- This lid closes the rear bay of a crawler's hull and carries the fittings on deck.
- Datum: x from the middle, y from the rear edge.
- Hull: opening x ±68, y 11 to 165, corners 8.5, with a 2 mm sealing cord already in the hull's face. M3 threads at x 0, ±32.5, ±65 on y 4, and x 0, ±45 on y 172. None along the sides.
- Side plates 158 apart; the next lid starts at y 176.2.
- On deck: M16 x 1.5 gland at (-52, 69), thread 10 long; M8 valve at (-42, 100).
- Plastic cover, held by M3 x 10 screws from below with 5.5 of grip, at x -10.5 and 38.5, y 29, 73, 117.
- Under the cover: M3 threads for a modem at (24, 31 and 115) and a sonde at (3.5, 27 and 85); a 14 mm cable port at (3.5, 100).
- Sewage, 3 m of water. 60 a year.

With no screws along the sides, the lid itself must press the cord over 168 mm. I mill it from 6061 plate, 10 mm thick. If the cord pushes with 2 N/mm, the narrower solid side strip, 29 mm wide, bows by about 0.13 mm. The cord is squeezed by 0.5 mm, so it stays tight. The full thickness also takes all of the gland's thread.

Under the cover a pocket, 72 x 106 mm, thins the plate to 4.5 mm. That is what M3 x 10 screws from below need to grip 5.5 mm, and it saves weight. The modem and sonde threads still have nine turns there.

The lid is 157.5 mm wide, with a 0.6 mm chamfer round its lower edge, so it drops in between the side plates. Its own screws are countersunk and leave the deck smooth.

The part in CadQuery (millimetres):

```python
"""Rear lid."""

import cadquery as cq

SIDES = (-1, 1)
CLEAR = {2: 2.4, 3: 3.4, 4: 4.5, 5: 5.5, 6: 6.6}
CORNER = 8.5  # deep milled pockets
HULL_W = 158
REAR_LID_T = 10
SEAM_Y = 176
LID_W, LID_CHAMFER = HULL_W - 0.5, 0.6  # lids and floor go in freely between the side plates
EDGE = 4
END_ROW = [32.5 * k for k in range(-2, 3)]
REAR_LID_SCREWS = [(x, EDGE) for x in END_ROW] + [(x, SEAM_Y - EDGE) for x in (-45, 0, 45)]
REAR_LID_POCKET = (-22, 20, 50, 126)
REAR_LID_WEB = 4.5
GLAND_AT, VALVE_AT = (-52, 69), (-42, 100)
COVER_X = 14
COVER_Y = 73
COVER_L = 120
COVER_WALL = 7
COVER_ROOM = (41, COVER_L - 2 * COVER_WALL)
COVER_LIP = (57, 110)
COVER_SCREWS = [(s * (COVER_ROOM[0] + COVER_LIP[0]) / 4, y) for s in SIDES for y in (-44, 0, 44)]
MODEM_X = 10
SONDE_X = -10.5
UNIT_PITCH = 84
COVER_PORT = (SONDE_X, 27, 14)
SONDE_Y, SONDE_PITCH = -17, 58


def sunk(places, m):
    """A clearance hole for an ISO 10642 screw."""
    return places.cskHole(CLEAR[m], 2.24 * m + 0.04, 90)


def panel(box, radius):
    """A rounded rectangle (u0, v0, u1, v1)."""
    u0, v0, u1, v1 = box
    return (
        cq.Sketch()
        .push([((u0 + u1) / 2, (v0 + v1) / 2)])
        .rect(u1 - u0, v1 - v0)
        .reset()
        .vertices()
        .fillet(radius)
    )


pocket = cq.Workplane("XY").placeSketch(panel(REAR_LID_POCKET, CORNER)).extrude(REAR_LID_T - REAR_LID_WEB)

lid = (
    cq.Workplane("XY")
    .box(LID_W, SEAM_Y, REAR_LID_T, centered=(True, False, False))
    .faces("<Z")
    .edges()
    .chamfer(LID_CHAMFER)
    .cut(pocket)
)
lid = sunk(lid.faces(">Z").workplane(origin=(0, 0, REAR_LID_T)).pushPoints(REAR_LID_SCREWS), 3)
lid = (
    lid.pushPoints([GLAND_AT])
    .hole(16)
    .pushPoints([VALVE_AT])
    .hole(8)
    .center(COVER_X, COVER_Y)
    .pushPoints(COVER_SCREWS)
    .hole(CLEAR[3])
    .pushPoints(
        [(MODEM_X, s * UNIT_PITCH / 2) for s in SIDES]
        + [(SONDE_X, SONDE_Y + s * SONDE_PITCH / 2) for s in SIDES]
    )
    .hole(3)
    .pushPoints([COVER_PORT[:2]])
    .hole(COVER_PORT[2])
)

result = lid
```
